A crossed roller bearing needs something between its rollers to stop them rubbing and tipping. There are 36 rollers, 4.5 mm across and 4.4 mm long, on a 59.6 mm circle, each crossed at 90 degrees to the next. They run in a square channel of 4.5 mm sides that stands on its corner, with grease.

One spacer goes into each gap, so we need 144,000 a year. They are dropped in by hand through a 6.6 mm hole, and nobody can check which way round each one lies. When all but the last roller are in, the train must close up by at least 1.2 mm to let it pass. The spacer pushes the rollers along but carries no bearing load.

At 144,000 a year and almost no load, an injection-moulded PA6 pad is the plain choice. It is 4.2 mm square, which leaves 0.3 mm of play across the channel.

Each face has two saddles of 4.7 mm diameter for a 4.5 mm roller, crossed and equally deep. Because the rollers stand on a circle, their axes lean 3.5 degrees toward the spacer. Each saddle falls away from its middle by that angle to both sides, so the pad still fits after a half turn.

With only one saddle on each face, it would not fit after a quarter turn. Both saddles would then lie across their rollers, which would ride on the rims and need at least 4.5 + 1.4 = 5.9 mm between centres, where there is 5.19 mm. One such pad would cut the play round the race from 1.8 to 1.0 mm or less, and the last roller would stay out. Since nobody can check how a pad lies, both faces have both saddles, and the pad fits any way round. The thinnest spot is 0.38 mm, at the middle of each side.

The waist between the saddles is 0.64 mm. That leaves 0.05 mm per spacer, or 1.8 mm round the race, against the 1.2 mm needed. The corners are 1.4 mm thick, with 1 degree of draft. A 1.5 mm hole holds grease. One corner is cut back to 2.2 mm from the middle, so that what remains of the gate stays clear of the raceways.

The model, in FreeCAD:

```python
"""Roller spacer. A square pad with two crossed saddles on each face, a grease hole and a corner on +x cut back for the gate; z lies along the raceway.
Each saddle falls from its middle by the rollers' lean, so that the pad fits any way round."""

from math import asin, cos, degrees, radians, sin, sqrt, tan
import FreeCAD as App
import Part
from FreeCAD import Vector

INNER_RING_D = 59
OUTER_RING_BORE = 60.2
ROLLERS = 36
ROLLER_D = 4.5
RACE_R = (OUTER_RING_BORE + INNER_RING_D) / 4
SPACER_W, SPACER_CORNER, SPACER_L, SPACER_BORE = 4.2, 0.5, 1.4, 1.5
SPACER_DRAFT, SADDLE_D = 1, 4.7
SPACER_GATE_AT = 2.2  # from the middle to a flat across one corner, where a gate's vestige of 0.5 clears the raceways
SPACER_PLAY = 0.05  # at each spacer: 1.8 round the race, of which the last roller needs 1.2 to go in
ROLLER_STEP = 360 / ROLLERS
ROLLER_LEAN = degrees(asin(sin(radians(ROLLER_STEP / 2)) / sqrt(2)))  # of a roller's axis toward the spacer beside it
SPACER_WAIST = 2 * RACE_R * sin(radians(ROLLER_STEP / 2)) - ROLLER_D / cos(radians(ROLLER_LEAN)) - SPACER_PLAY


def outline(inset, z):
    """The pad's outline at height z, drawn in by inset all round."""
    gate_x = SPACER_GATE_AT - inset
    gate_y = (SPACER_W / 2 - inset) * sqrt(2) - gate_x
    corner_at = (SPACER_W / 2 - SPACER_CORNER) * sqrt(2)
    radius = SPACER_CORNER - inset
    start, last = Vector(gate_x, -gate_y, z), Vector(gate_x, gate_y, z)
    edges = [Part.LineSegment(start, last).toShape()]
    for angle in (90, 180, 270):
        centre = Vector(corner_at * cos(radians(angle)), corner_at * sin(radians(angle)), z)
        a, b, c = [centre + Vector(radius * cos(radians(t)), radius * sin(radians(t)), 0)
                   for t in (angle - 45, angle, angle + 45)]
        edges += [Part.LineSegment(last, a).toShape(), Part.Arc(a, b, c).toShape()]
        last = c
    edges.append(Part.LineSegment(last, start).toShape())
    return Part.Wire(edges)


saddle_at = (SPACER_WAIST + SADDLE_D / cos(radians(ROLLER_LEAN))) / 2
inset = SPACER_L / 2 * tan(radians(SPACER_DRAFT))
spacer = Part.makeLoft([outline(inset, -SPACER_L / 2), outline(0, 0), outline(inset, SPACER_L / 2)], True, True)
spacer = spacer.cut(Part.makeCylinder(SPACER_BORE / 2, 2 * SPACER_L, Vector(0, 0, -SPACER_L)))

saddle = Part.makeCylinder(SADDLE_D / 2, SADDLE_D, Vector(0, 0, -SADDLE_D / 2))
for lean in (-ROLLER_LEAN, ROLLER_LEAN):
    for turn in (-45, 45):  # both saddles on each face
        turned = App.Placement(Vector(0, 0, 0), App.Rotation(Vector(0, 0, 1), turn))
        for place in (
            App.Placement(Vector(0, 0, saddle_at), App.Rotation(Vector(1, 0, 0), 90 + lean)),
            App.Placement(Vector(0, 0, -saddle_at), App.Rotation(Vector(0, 1, 0), 90 + lean)),
        ):
            spacer = spacer.cut(saddle.transformed((turned * place).toMatrix()))

result = spacer
Part.show(result)
```
